A bundle of leads, 12 mm thick, rises from a hanging loop to a robot's turret and slides up and down as the turret turns, pulled back by a 6 N reel. This guide steers it. The datum is the middle of the rear face of a level beam, 8 mm high, where M4 x 16 screws come through 16 mm to each side. The bundle arrives vertically from below, 14 mm behind the face and 4 mm outboard, and must leave leaning inward to the turret, some 60 to 75 mm higher. A guard plate stands 22 to 25 mm behind the face, up to 8 mm below the datum. The turret sweeps a radius of 170 mm about an upright axis 141 mm inboard and 127 mm forward. The leads, each up to 3.2 mm thick, already have their plugs on. One a year.

The bundle has to slide without snagging, so the guide is a tube with a 13.5 mm bore, 1.5 mm more than the bundle, and both mouths flare open. It leans 18 degrees inward and is 80 mm long. The upper mouth then stands about 69 mm above the datum and some 4 mm outside the turret's sweep.

With some leads already in a 13.5 mm bore, further plugs no longer pass. So a slit 4 mm wide runs down the rear side, and the leads are laid in one by one before they are sleeved. The finished bundle cannot get out again.

A block of 44 x 12 x 14 mm joins the tube to the beam. An M4 x 16 screw through 8 mm of beam has 8 mm left, which matches the heat-set inserts in the block.

The underside is cut level 7 mm below the datum, 1 mm above the guard plate. It is also the foot on which the PETG part is printed upright, so the bore comes out round.

The part in CadQuery (millimetres):

```python
"""Loom guide. A tube with flared mouths; the leads are laid in through its slit, and then sleeved.

x runs across the robot from its middle, y to the rear, z up; inboard is toward +x.
The datum, the middle of the beam's rear face, lies at (-141, 334, 244).
"""

import math

import cadquery as cq

LEFT, RIGHT = -1, 1
SIDES = (LEFT, RIGHT)
M4_INSERT = (5, 8)
PLATE = 3
INNER = 110  # inside face of the inner plates
BAY = 56
BAY_IN = INNER + PLATE
BAY_MID = BAY_IN + BAY / 2
BEAM = 8
REAR_BEAMS = [(330, 18), (330, 215), (330, 244)]
BUMPER_GAP = 22
BEAM_BACK = REAR_BEAMS[0][0] + BEAM / 2
BUMPER_Y = BEAM_BACK + BUMPER_GAP
LOOM_X = -145
LOOP_Y = BUMPER_Y - 8
MAST_FOOT, MAST_L, MAST_LEAN = (LOOM_X, LOOP_Y, 237), 80, 18  # foot of the tube's axis, length, and lean inward to the turret
MAST_D, MAST_BORE, MAST_FLARE, MAST_SLIT, MAST_BLOCK = 18, 13.5, 3, 4, (44, 12, 14)
MAST_SCREWS = [-BAY_MID + s * 2 * BEAM for s in SIDES]  # x, on the top rear beam

bore, wall = MAST_BORE / 2, (MAST_D - MAST_BORE) / 2
lean = math.radians(MAST_LEAN)
axis = cq.Plane(MAST_FOOT, (0, 1, 0), (math.sin(lean), 0, math.cos(lean)))
profile = cq.Plane(MAST_FOOT, (0, 1, 0), (math.cos(lean), 0, -math.sin(lean)))  # its y runs up the tube's axis
throat = MAST_L - 2 * MAST_FLARE

tube = (
    cq.Workplane(profile)
    .polyline([
        (0, -MAST_D / 2),
        (bore + wall + MAST_FLARE, -MAST_D / 2),
        (bore + wall + MAST_FLARE, 2),
        (bore + wall, 2 + 2 * MAST_FLARE),
        (bore + wall, throat - MAST_FLARE),
        (bore + wall + MAST_FLARE - 0.5, MAST_L - 1),
        (bore + wall + MAST_FLARE - 0.5, MAST_L),
        (0, MAST_L),
    ])
    .close()
    .revolve(360, (0, 0), (0, 1))
)
block = cq.Workplane("XY", origin=(-BAY_MID, BEAM_BACK, MAST_FOOT[2])).box(*MAST_BLOCK, centered=(True, False, False))
passage = (
    cq.Workplane(profile)
    .moveTo(0, -MAST_D / 2)
    .lineTo(bore + MAST_FLARE, -MAST_D / 2)
    .lineTo(bore, 2 * MAST_FLARE)
    .lineTo(bore, throat)
    .tangentArcPoint((bore + MAST_FLARE, MAST_L), relative=False)
    .lineTo(0, MAST_L)
    .close()
    .revolve(360, (0, 0), (0, 1))
)
slit = cq.Workplane(axis).box(MAST_D, MAST_SLIT, 3 * MAST_L, centered=(False, True, True))
below = cq.Workplane("XY", origin=MAST_FOOT).rect(4 * MAST_D, 4 * MAST_D).extrude(-MAST_D)
inserts = (
    cq.Workplane("XZ", origin=(0, BEAM_BACK, REAR_BEAMS[-1][1]))
    .pushPoints([(x, 0) for x in MAST_SCREWS])
    .circle(M4_INSERT[0] / 2)
    .extrude(-(M4_INSERT[1] + 1.5))
)

result = tube.union(block).cut(passage).cut(slit).cut(below).cut(inserts)
```
